- Task: hold a drone's folding arm at both ends of its travel. It slides in the arm's hinge barrel and turns with the arm. 120,000 a year.
- Datum: hinge axis, z 0 at the spring's top, z up.
- Barrel: 8.5 mm bore, with two opposite keyways 1.8 wide out to radius 5.3. Bore and keyways run from a ledge at z -1 up to the mouth at z 3.6.
- Spring below: 6.6 mm outside, 0.9 mm wire, 24 N at rest, where it is squeezed by 2.3 mm, rising 10 N/mm.
- A fixed nylon post, up to 4.4 mm, runs through. Its 8.25 mm shoulder at z 2.3 has two opposite notches, 1 deep, with ramps 31° long.
- Notch floors span 67° on front arms and 80° on rear ones. With the arm on either stop, the keyways stand 29.5° (front) or 36° (rear) from the notches' middle.
- At each stop it must still push the arm home. Release at 0.1 to 0.25 N·m by hand.
- One part for all four hinges; hands must not be able to turn it wrongly.

It slides on nylon and ABS without grease, which suits acetal. The spring's 24 N grows to 31 N as the lobes ride the last 0.7 mm out of the notches. It is injection moulded with the gate in the spring's face, clear of the working faces.

The body is a disc 8.2 mm across and 2 mm thick, with a 4.6 mm bore round the post. Two keys, 1.6 mm wide and 10.2 mm over their tips, slide in the barrel.

Two lobes, 1 mm high, stand in line with the keys, so the cam is right either way round. Upside down it would give no click, which shows when the arm is tried. Each top spans 26°. On a front arm its edge reaches 29.5 + 13 = 42.5° from the notch's middle, while the floor ends at 33.5°. The lobe therefore rests 9° up the ramp and keeps pushing; the rear sizes give the same 9°.

The lobes' ramps are also 31° long, which is a 30° slope at mean radius: steep enough to hold, shallow enough to slide. I estimate release at 0.12 to 0.21 N·m.

CAD program (build123d, mm):

```python
"""Detent cam. Its keys lie in line with its lobes, so that it is right either way round; on the free spring they are already 1.3 into their ways."""

import math
from build123d import *

DRAFT = 0.8
POST_D = 4.4
CAM_D = 8.2
CAM_KEY_W = 1.6
CAM_KEY_R = 5.1
CAM_LEAD_IN = 0.2
CAM_T = 2
LOBE_H = 1
LOBE_TOP = 26
LOBE_RAMP = 31


def tan(degrees):
    return math.tan(math.radians(degrees))


def polar(r, degrees):
    return (r * math.cos(math.radians(degrees)), r * math.sin(math.radians(degrees)))


def spot(point, level, axis):
    """A sketch point in space: sketches across x are (y, z), across y (x, z), across z (x, y)."""
    a, b = point
    return Vector({"x": (level, a, b), "y": (a, level, b), "z": (a, b, level)}[axis])


def ruled(levels, axis="z"):
    """A straight loft through (level, outline) rows, whose flat sides are true planes."""
    rings = [[spot(p, level, axis) for p in points] for level, points in levels]
    faces = [Face(Wire.make_polygon(ring)) for ring in (rings[0], rings[-1])]
    for low, high in zip(rings, rings[1:]):
        for a, b, c, d in zip(low, low[1:] + low[:1], high[1:] + high[:1], high):
            flat = abs((b - a).cross(d - a).normalized().dot(c - a)) < 1e-8
            faces.append(Face(Wire.make_polygon([a, b, c, d])) if flat else Face.make_surface_from_curves(Edge.make_line(a, b), Edge.make_line(d, c)))
    return Solid(Shell(faces)).fix()


def cone(at, d, start, end, draft=DRAFT, axis="z"):
    """Diameter d at start, narrowing by the draft toward end."""
    a, b = spot(at, start, axis), spot(at, end, axis)
    plane, h = Plane(a, z_dir=b - a), abs(end - start)
    return Solid.make_cone(d / 2, d / 2 - h * tan(draft), h, plane) if draft else Solid.make_cylinder(d / 2, h, plane)


def holes(spots, d, start, end, draft=0, axis="z"):
    add([cone(at, d, start, end, draft, axis) for at in spots], mode=Mode.SUBTRACT)


def lobes(z, first=0, last=0):
    """A detent cam's two lobes with their radial ramps; or the notches that they leave when turned from the first angle to the last."""
    def level(half):
        return [polar(1.5, first - half), polar(7, first - half), polar(7, (first + last) / 2), polar(7, last + half), polar(1.5, last + half)]

    lobe = ruled([(z, level(LOBE_TOP / 2 + LOBE_RAMP)), (z + LOBE_H, level(LOBE_TOP / 2))])
    return [lobe, Rot(0, 0, 180) * lobe]


bore = POST_D / 2 + 0.1
with BuildPart() as cam:
    with BuildSketch():
        Circle(CAM_D / 2)
        Rectangle(2 * CAM_KEY_R, CAM_KEY_W)
    extrude(amount=CAM_T)
    chamfer(cam.faces().sort_by(Axis.Z)[0].edges(), CAM_LEAD_IN)
    add([lobe & cone((0, 0), CAM_D - 0.1, CAM_T, CAM_T + LOBE_H, 0) for lobe in lobes(CAM_T)])
    holes([(0, 0)], 2 * bore, 0, CAM_T + LOBE_H)

result = cam.part
```
